Over the two blades of a spray drone's propeller lies a cover piece that supports the upper ends of their pivot screws. It rests on a hub block 28 mm long and 26 mm wide, held by four M3 screws on a 25 mm circle at 45° to the blade line, and on the 10 mm high pivot bushes of two M5 screws, 34 mm either side of the rotor axis. Each blade pulls outward with 2.7 kN, 4.5 mm below this piece, and the hub's lower seat, 10 mm down, takes the remaining share; the propeller runs at up to 4,700 rpm in pesticide mist, and 2,000 pieces are needed a year.

Without support at the top, the pivot screws would stand as cantilevers under the blade pull. The strap gives them a second bearing, and by levers takes 2.7 x 5.5 / 10 = 1.5 kN at each end.

That is a flat tension member, so it is cut by laser from 3 mm 6061-T6 sheet, with no bends, then tumbled and clear anodised. Its outline is a 26 mm wide slot shape, as wide as the hub block, with round ends about the pivots.

The smallest section is at the 10 mm hole in its middle: (26 - 10) x 3 = 48 mm². The pull there gives 31 MPa, a small part of the alloy's yield, which leaves room for a load that varies as the rotor speeds up and slows down. The pivot holes are 5.3 mm, close on the M5 screws, and the four hub screws pass through 3.4 mm holes.

CAD program (FreeCAD, mm):

```python
"""Blade strap."""

import math

import FreeCAD as App
import Part
from FreeCAD import Vector

SIDES = (-1, 1)  # the strap's two ends, along x
CLEAR = {2: 2.4, 3: 3.4, 4: 4.5, 5: 5.5}  # ISO 273 medium
HUB_CIRCLE = 25
HUB_WIDE = 26
STRAP_T = 3
BLADE_PIVOT = 34


def polar(radius, angle):
    return radius * math.cos(math.radians(angle)), radius * math.sin(math.radians(angle))


def punch(plate, places, d):
    """Round holes through the plate."""
    return plate.cut([Part.makeCylinder(d / 2, STRAP_T + 2, Vector(x, y, -1)) for x, y in places])


HUB_SCREWS = [polar(HUB_CIRCLE / 2, 45 + 90 * k) for k in range(4)]


def hub_plan():
    x, r = BLADE_PIVOT, HUB_WIDE / 2
    outline = Part.Wire([
        Part.LineSegment(Vector(-x, -r, 0), Vector(x, -r, 0)).toShape(),
        Part.Arc(Vector(x, -r, 0), Vector(x + r, 0, 0), Vector(x, r, 0)).toShape(),
        Part.LineSegment(Vector(x, r, 0), Vector(-x, r, 0)).toShape(),
        Part.Arc(Vector(-x, r, 0), Vector(-x - r, 0, 0), Vector(-x, -r, 0)).toShape(),
    ])
    return Part.Face(outline)


strap = hub_plan().extrude(Vector(0, 0, STRAP_T))
strap = punch(strap, HUB_SCREWS, CLEAR[3])
strap = punch(strap, [(x * BLADE_PIVOT, 0) for x in SIDES], 5.3)
strap = punch(strap, [(0, 0)], 10)

result = strap
Part.show(result)
```
